- Holds the magnet of an angle sensor on the rear end of a small servo motor's shaft.
- Datum: the motor's rear face, distances measured away from it.
- Shaft: 3 mm across up to 1.5 mm, then a 1.97 mm tail that ends at 4.5 mm.
- Magnet: 6 mm across, 2.5 mm thick, magnetised across its diameter. Its outer face belongs at 7.5 mm, on the shaft's axis.
- Sensor board at 10 mm, fixed. A fixed ring with a 12.1 mm bore surrounds the hub.
- Speed about 1,500 rpm, starting and stopping with each stroke; no outside load.
- The hub must not disturb the magnet's field.
- 3,000 a year.

The sensor reads the magnet's angle, so the magnet must run true and its field must not be drawn aside. Steel is ruled out. Brass is non-magnetic and turns cleanly, and the shaft bore and magnet seat are cut in one chucking so that they share an axis.

The hub is 6 mm long. It stands on the shaft's 3 mm shoulder, which places the magnet's face at 7.5 mm without a gauge. The 1.97 mm tail enters the 2 mm bore by 3 mm and ends 0.5 mm short of the magnet.

The magnet seat is 2.5 mm deep and 6.1 mm across, which leaves 0.05 mm all round for adhesive. With an outside diameter of 8 mm the wall there is 0.95 mm, and 2 mm stays free to the fixed ring. Both joints are bonded, as a set screw would push the hub 0.015 mm off the shaft's axis and put steel on one side, close behind the magnet.

The part in CadQuery (millimetres):

```python
"""Magnet hub. z = 0 is the magnet's outer face, 7.5 mm from the motor's rear face; z runs toward the motor."""

import cadquery as cq

EDGE = 0.3  # broken edges and lead-ins
TAIL_D = 2
MAGNET_D, MAGNET_T, GLUE_GAP = 6, 2.5, 0.05
HUB_D = 8
HUB_L = 6

hub = (
    cq.Workplane("XY")
    .circle(HUB_D / 2)
    .extrude(HUB_L)
    .edges("%CIRCLE")
    .chamfer(EDGE / 2)
)

# the tail's hole, with a lead-in
hub = (
    hub.faces(">Z")
    .workplane()
    .hole(TAIL_D)
    .faces(">Z")
    .edges(cq.selectors.RadiusNthSelector(0))
    .chamfer(EDGE)
)

# the magnet's pocket, with a lead-in
hub = (
    hub.faces("<Z")
    .workplane()
    .hole(MAGNET_D + 2 * GLUE_GAP, MAGNET_T)
    .faces("<Z")
    .edges(cq.selectors.RadiusNthSelector(0))
    .chamfer(EDGE)
)

result = hub
```
